A welder pushes square tube against this piece to locate it on a fixture table. It stands in an adjustable aluminium bar, 25 wide and 11.5 high, which lies on the table. The bar has a reamed 16.0 hole right through.

With the bar's top as datum, the tube's underside is at 0 and its top at 25. The stop must be visible and reachable above the tube. It has to lift out by hand, turn freely, and also fit customers' own 16 mm holes. Nothing may stick out below the bar.

The worst side load is 2 kN, at which the bar itself slips. Expect spatter and rough handling. Annual need: 12,000.

A round stop gives the same contact whichever way the bar points, so it is a turned part in free-cutting steel, blackened against rust.

The shank is 15.9, which leaves 0.1 of play in the bar's hole and drops in by its own weight. It is 11 long in an 11.5 bar, so its end stays 0.5 above the table and the shoulder seats properly. The body is 25 across, the bar's own width, and 38 high, so 13 mm stands above the tube to grip.

With the whole 2 kN at the tube's top edge, the shank sees 2,000 x 25 = 50 N m. Its modulus is 395 mm³, giving 127 MPa, which this steel carries. Chamfers of 0.5 lead the shank in and take off sharp edges. Shank, shoulder and body come from one chucking, so they run true.

CAD program (CadQuery, mm):

```python
"""Plain stop."""

import cadquery as cq

HOLE_D = 16
PLUG_D = HOLE_D - 0.1  # the shank, with 0.1 of play in a 16 mm hole
EDGE = 0.5
STOP_D, STOP_H = 25, 38
STOP_SHANK = 11

stop = cq.Workplane("XY").circle(STOP_D / 2).extrude(STOP_H).faces("<Z or >Z").edges().chamfer(EDGE)
shank = cq.Workplane("XY").circle(PLUG_D / 2).extrude(-STOP_SHANK).faces("<Z").edges().chamfer(EDGE)

result = stop.union(shank)
```
